Design the propeller for two of the four rotors of a toy quadcopter, the two that turn clockwise seen from above. Each must lift about 0.36 N at 9,000 rpm for no more than 3.3 mN·m. It sits on an upright steel shaft. Heights are in mm from the motor's axis, which crosses the shaft's. The shaft is 2.46 mm round up to 11, then a hexagon 2.1 mm across flats up to its end at 14.8, where it is tapped M1.2, 3.1 deep. A clip on the shaft ends at 9.65, so stay above that. Nothing stands within 44 mm of the axis at blade height. Beginners will hit walls and furniture, and broken ones must be changed with a small screwdriver. 100,000 a year.

It will strike things, so it is moulded in polypropylene, which bends where a stiffer plastic would snap.

Three blades reach 41 mm, inside the 44 mm allowed. The pitch angle falls from 31° near the hub to 20° at the tip, because the tip moves faster. The chord narrows from 13.4 to 8.8 mm. Outboard the blades are 0.8 mm thick, and they thicken to about 1.7 mm at the hub, where bending is greatest. Lift and torque still need a bench test.

The 5 mm hub is centred by a round bore and driven by a hexagonal socket, both 0.04 mm over the shaft. It bottoms on the shaft's end, which leaves 0.1 mm above the clip.

One M1.2 × 4 screw on the axis holds it, so the fastening adds no imbalance. The head sits in a pocket below the hub's end, and 2.4 mm of thread engages. Polypropylene creeps under the head, and the drag on a clockwise rotor tends to undo a right-hand thread, so the screw must have a locking patch: if it backs out, the propeller lifts off the shaft.

The model, in build123d:

```python
"""Clockwise propeller."""

import math
from build123d import *

PIN_DRAFT = 0.6
GAP = 0.1
SHAFT_D = 2.46
SHAFT_TOP = 14.8
HEX_FLATS = 2.1
HEX_Z = 11
HUB_D, HUB_Z, HUB_WAIST, HUB_PLAY = 5, (9.75, 18.5), 12, 0.04
HUB_SEAT = 16.4
HUB_CLEAR = 1.3
HUB_POCKET = 2.5
BLADE = [(1.6, 1, 2.2, 28, 1.8), (4, 1.8, 5, 30, 1.6), (7.5, 2.9, 11, 31, 1.1), (11, 3.4, 13.4, 31, 0.9), (16, 3.6, 13.2, 29, 0.8),
         (24, 3.6, 11.9, 26, 0.8), (33, 3.6, 10.3, 22, 0.8), (41, 3.6, 8.8, 20, 0.8)]
BLADE_DROP, CAMBER = 0.6, 0.04


def peg(d, z0, z1, draft=0.0):
    """A round post of diameter d at z0, which widens toward z1 by the draft."""
    plane = Plane((0, 0, z0), z_dir=(0, 0, z1 - z0))
    if not draft:
        return Solid.make_cylinder(d / 2, abs(z1 - z0), plane)
    return Solid.make_cone(d / 2, d / 2 + abs(z1 - z0) * math.tan(math.radians(draft)), abs(z1 - z0), plane)


def turned(points, half=180):
    """The profile (radius, height) turned about Z to both sides of +X."""
    with BuildPart() as part:
        with BuildSketch(Plane.XZ.rotated((0, 0, -half))):
            Polygon(*points, align=None)
        revolve(axis=Axis.Z, revolution_arc=2 * half)
    return part.part


def eased(rows, count):
    """Rows at even steps, on curves that pass through the given ones and never overshoot them."""
    steps = [math.hypot(b[0] - a[0], max(abs(v - u) for u, v in zip(a[1:], b[1:]))) ** 0.6 for a, b in zip(rows, rows[1:])]
    rates = [[(v - u) / h for u, v in zip(a, b)] for a, b, h in zip(rows, rows[1:], steps)]
    slopes = [rates[0], *([2 * p * q / (p + q) if p * q > 0 else 0 for p, q in zip(a, b)] for a, b in zip(rates, rates[1:])), rates[-1]]
    out = []
    for i in range(count):
        s, k = i * sum(steps) / (count - 1), 0
        while k < len(steps) - 1 and s > steps[k]:
            s, k = s - steps[k], k + 1
        t, h = s / steps[k], steps[k]
        out.append([(1 + 2 * t) * (1 - t) ** 2 * a + t * (1 - t) ** 2 * h * p + t * t * (3 - 2 * t) * b + t * t * (t - 1) * h * q
                    for a, b, p, q in zip(rows[k], rows[k + 1], slopes[k], slopes[k + 1])])
    return out


def chord_plane(row, hand, top):
    """A blade's section: X runs from the front edge to the rear one, Y to the upper face. hand is 1 for an anticlockwise rotor."""
    radius, lead, _, angle, _ = row
    c, s = math.cos(math.radians(angle)), math.sin(math.radians(angle))
    return Plane((radius, hand * lead, top - BLADE_DROP), (0, -hand * c, -s), (-hand, 0, 0))


def camber_line(chord, rise):
    bow = 1.6 * CAMBER * chord
    nose = 0.1 * abs(rise)  # the faces meet at a blunt parting line
    return [(0, 0), (nose, rise), (0.25 * chord, bow + rise), (0.65 * chord, bow + rise), (chord - nose, rise), (chord, 0)]


def blade(hand, top):
    faces = lambda row: [Edge.make_bezier(*camber_line(row[2], side * 0.54 * row[4])[::side]) for side in (1, -1)]
    return Solid.make_loft([chord_plane(row, hand, top) * Wire(faces(row)) for row in eased(BLADE, 14)])


def hexagon(flats, z0, z1):
    with BuildPart() as prism:
        with BuildSketch(Plane.XY.offset(z0)):
            RegularPolygon(flats / 2, 6, major_radius=False)
        extrude(amount=z1 - z0)
    return prism.part


def propeller(hand, top, end):
    """Three blades on a hub that ends at the height `end`. It is centred on the shaft, driven by its hexagon, and screwed down on its end."""
    way, r, bore = math.copysign(1, end), HUB_D / 2, (SHAFT_D + HUB_PLAY) / 2
    mouth, step, seat = way * HUB_Z[0], way * (HEX_Z + 2 * GAP), way * HUB_SEAT
    with BuildPart() as prop:
        add(turned([(0, mouth), (r, mouth), (r + 0.05, way * HUB_WAIST), (r - 0.06, end - 0.2 * way), (r - 0.26, end), (0, end)]))
        with PolarLocations(0, 3):
            add(blade(hand, top))
        add([turned([(0, mouth), (bore + 0.3, mouth), (bore, mouth + 0.3 * way), (bore, step), (0, step + bore * way / 2)]),
             hexagon(HEX_FLATS + HUB_PLAY, mouth, way * SHAFT_TOP)], mode=Mode.SUBTRACT)
        add([peg(HUB_CLEAR, mouth, end), peg(HUB_POCKET, seat, end + way, PIN_DRAFT)], mode=Mode.SUBTRACT)
    return prop.part


TRACTOR = (HUB_Z[1], HUB_Z[1])

result = propeller(-1, *TRACTOR)
```
